- Closes one end of a small sheet-steel control box and holds up its sloping lid.
- Datum: middle of the box's underside.
- The box is a folded 2 mm trough, 230 deep outside, with 3 mm inside bend radius.
- Its lid line starts 118 high at the front edge and rises 18° toward the back.
- The lid is 3 mm plate. At this end it has two M4 x 12 screws, 170 apart along the slope and centred on it. They come out whenever a button is changed.
- Hands press and lean on the lid.
- Welded into the trough, then painted. 120 needed yearly.

The lid comes off for service, so its screws need real threads, and a 2 mm end wall has nowhere to put them. I make the whole side from 8 mm S235 plate and tap its upper edge. An M4 thread in the middle leaves 2 mm of steel on either side.

The screws reach 9 mm below the lid, so the threads are 11 deep. This also saves welded nuts or a folded flange, and gives the lid an 8 mm ledge to rest on.

The outline is laser-cut to the trough's inside: 226 wide, starting 2 above the underside, with 3 mm radii in the two lower corners to sit in the bends. The top edge follows the 18° slope, from about 119 at the front to 192 at the back.

The model, in FreeCAD:

```python
"""Console side, lying flat: x runs toward the back, y up from the box's underside and z through the plate.
The origin is on the plate's face, midway between the box's front and back."""

import math
import FreeCAD as App
import Part
from FreeCAD import Vector

PITCH = {3: 0.5, 4: 0.7, 5: 0.8, 6: 1, 8: 1.25, 10: 1.5, 12: 1.75, 16: 2, 20: 1.5, 22: 1.5, 24: 3}  # M20 and M22 are fine threads
TAP_DRILL = {3: 2.5, 4: 3.3, 5: 4.2, 6: 5, 8: 6.8, 10: 8.5, 12: 10.2, 16: 14, 20: 18.5, 22: 20.5, 24: 21}
DRILL_POINT = 140


def drill_depth(m, depth):
    return depth + 2 * PITCH[m]


def spun(points):
    """A body of revolution about Z from (radius, z) corners."""
    corners = [Vector(r, 0, z) for r, z in points]
    face = Part.Face(Part.makePolygon(corners + corners[:1]))
    return face.revolve(Vector(0, 0, 0), Vector(0, 0, 1), 360)


def tapped(m, depth):
    r = m / 2
    core, floor = TAP_DRILL[m] / 2, -drill_depth(m, depth)
    return spun([(0, 0), (r, 0), (r, -depth), (core, -depth), (core, floor),
                 (0, floor - core / math.tan(math.radians(DRILL_POINT / 2)))])


CONSOLE_D = 230
CONSOLE_FRONT = 118
CONSOLE_TILT = 18
CONSOLE_T = 2
CONSOLE_BACK = CONSOLE_FRONT + CONSOLE_D * math.tan(math.radians(CONSOLE_TILT))
CONSOLE_SIDE_T = 8
CORNER_R = 3
DESK_GAUGE = 170

x0, x1 = CONSOLE_T - CONSOLE_D / 2, CONSOLE_D / 2 - CONSOLE_T
y0 = CONSOLE_T
y_front, y_back = [CONSOLE_FRONT + (x + CONSOLE_D / 2) * math.tan(math.radians(CONSOLE_TILT)) for x in (x0, x1)]
r = CORNER_R
k = r * (1 - math.sqrt(0.5))

flat = Part.Face(Part.Wire([
    Part.LineSegment(Vector(x0 + r, y0, 0), Vector(x1 - r, y0, 0)).toShape(),
    Part.Arc(Vector(x1 - r, y0, 0), Vector(x1 - k, y0 + k, 0), Vector(x1, y0 + r, 0)).toShape(),
    Part.LineSegment(Vector(x1, y0 + r, 0), Vector(x1, y_back, 0)).toShape(),
    Part.LineSegment(Vector(x1, y_back, 0), Vector(x0, y_front, 0)).toShape(),
    Part.LineSegment(Vector(x0, y_front, 0), Vector(x0, y0 + r, 0)).toShape(),
    Part.Arc(Vector(x0, y0 + r, 0), Vector(x0 + k, y0 + k, 0), Vector(x0 + r, y0, 0)).toShape(),
]))
piece = flat.extrude(Vector(0, 0, CONSOLE_SIDE_T))

DESK_EDGE = App.Placement(Vector(0, (CONSOLE_FRONT + CONSOLE_BACK) / 2, CONSOLE_SIDE_T / 2),
                          App.Rotation(Vector(0, 0, 1), CONSOLE_TILT) * App.Rotation(Vector(1, 0, 0), -90))
tool = tapped(4, 11)
for x in (-DESK_GAUGE / 2, DESK_GAUGE / 2):
    at = DESK_EDGE * App.Placement(Vector(x, 0, 0), App.Rotation())
    piece = piece.cut(tool.transformed(at.toMatrix()))

result = piece
Part.show(result)
```
